- Work surface on which wax blocks harden, at -5 to -10 °C.
- Datum: the top is z 0, the front rail's rear face is y 0, mid-width is x 0.
- Below it lies an aluminium cooling plate, 425 wide, from y 26 to 230. Rigid foam surrounds that, back to y 290.
- The housing is 477 wide inside and must stay above the dew point, 12 °C. Silicone will seal the gap to it.
- A painted lip covers the rear from y 254, its underside at z 2.
- An earth wire ends on an M4 stud at x 40, y 302.
- A hand may lean anywhere on it with 100 N, taken as spread over 100 mm at an edge.
- Plastic scraper, meltwater, wax, detergent, 70% ethanol.
- Yearly need: 300.

Two demands pull apart: the middle must pass heat down, and the edges must not carry cold to the housing. Thin stainless 304 serves both. Heat crosses 1 mm easily, but along the 24 mm between cooling plate and edge the sheet conducts poorly. It also resists scraping and water.

The plate is 473 mm wide and starts 2 mm behind the rail, so a 2 mm silicone gap runs round it. Front and sides are folded down 10 mm. The folds stiffen the edge and give the silicone a tall face. The corners stay open and the silicone closes them, which saves welding. The rear edge runs 12 mm under the lip.

A 16 mm tongue carries the earth stud out behind, away from wax and water.

With 100 N over 100 mm of edge, the bare sheet sees 100 × 24 / (100 × 1² / 6) = 144 MPa, below its yield of about 205 MPa. It is laser cut and bent from one blank.

The model, in build123d:

```python
"""Cold plate, placed as in the housing: its top is at z 82, and the front rail's rear face at y 32."""

from math import cos, radians, sin, tan
from build123d import *

W = 480
D = 580
T = 1.5
FLOOR_Z = 20
PLATE_Z = 82
SEAM_Z = 116
RAIL_Y = 32
LEDGE_X = 228
SKIN, SKIRT, GAP = 1, 10, 2
PLATE_W, PLATE_Y, PLATE_END = W - 2 * (T + GAP), RAIL_Y + GAP, 298
TAB_X, TAB_W, TAB_END = 40, 16, 344  # earth tab


def places(axis, points):
    return [Location(Plane(p, z_dir=axis)) for p in points]


UP = (0, 0, 1)
DOWN = (0, 0, -1)
FRONT = (0, -1, 0)
STUDS = [Pos(-150, 540, FLOOR_Z), Pos(TAB_X, 420, FLOOR_Z), Pos(TAB_X, TAB_END - 10, PLATE_Z - SKIN),
         Pos(72, 346, SEAM_Z), Pos(105, 410, FLOOR_Z), *places(FRONT, [(-140, D, 85)]), Pos(-LEDGE_X, 545, SEAM_Z) * Rot(0, 0, 90)]


def outline(corners):
    """A face through corners (u, v) or (u, v, radius)."""
    with BuildSketch() as sketch:
        Polygon(*[c[:2] for c in corners], align=None)
        for u, v, radius in (c for c in corners if c[2:]):
            fillet(sketch.vertices().sort_by_distance((u, v, 0))[0], radius)
    return sketch.sketch


def inset(corners, t=T):
    """The corners of a section's inner face."""
    ways = [(Vector(b[:2]) - Vector(a[:2])).normalized() for a, b in zip(corners, corners[1:])]
    inner = []
    for corner, a, b in zip(corners, ways[:1] + ways, ways + ways[-1:]):
        p = Vector(corner[:2]) + Vector(UP).cross(a + b) * t / (1 + a.dot(b))
        inner.append((p.X, p.Y, *[r - t if a.cross(b).Z > 0 else r + t for r in corner[2:]]))
    return inner


def section(corners, t=T):
    return outline(corners + inset(corners, t)[::-1])


def flange(corner, out, up, length, reach, angle=90, t=T, relief=False):
    """Bends a flange from the sheet being built; corner is the middle of the line where the outer faces meet."""
    plane = Plane(corner, out, Vector(out).cross(Vector(up)))
    root = 2 * t * tan(radians(angle / 2)) + t
    if relief:
        add(Solid.make_box(root, t, length + 2 * t, Plane(plane.from_local_coords((-root, 0, -length / 2 - t)), plane.x_dir, plane.z_dir)), mode=Mode.SUBTRACT)
    shape = section([(-root, 0), (0, 0, 2 * t), (reach * cos(radians(angle)), reach * sin(radians(angle)))], t)
    extrude((plane * shape).face(), amount=length / 2, both=True)


def pierce(spots, d):
    with Locations(*spots):
        Cylinder(d / 2, 12, mode=Mode.SUBTRACT)


start, half = PLATE_Y + 2 * SKIN, PLATE_W / 2 - 2 * SKIN
with BuildPart() as plate:
    with BuildSketch(Plane.XY.offset(PLATE_Z - SKIN)):
        add(outline([(-half, start), (half, start), (half, PLATE_END), (TAB_X + TAB_W / 2, PLATE_END, 2), (TAB_X + TAB_W / 2, TAB_END, 4),
                     (TAB_X - TAB_W / 2, TAB_END, 4), (TAB_X - TAB_W / 2, PLATE_END, 2), (-half, PLATE_END)]))
    extrude(amount=SKIN)
    flange((0, PLATE_Y, PLATE_Z), FRONT, DOWN, 2 * half, SKIRT, t=SKIN)
    for s in (-1, 1):
        flange((s * PLATE_W / 2, (start + PLATE_END) / 2, PLATE_Z), (s, 0, 0), DOWN, PLATE_END - start, SKIRT, t=SKIN)
    pierce(STUDS[2:3], 4)

result = plate.part
```
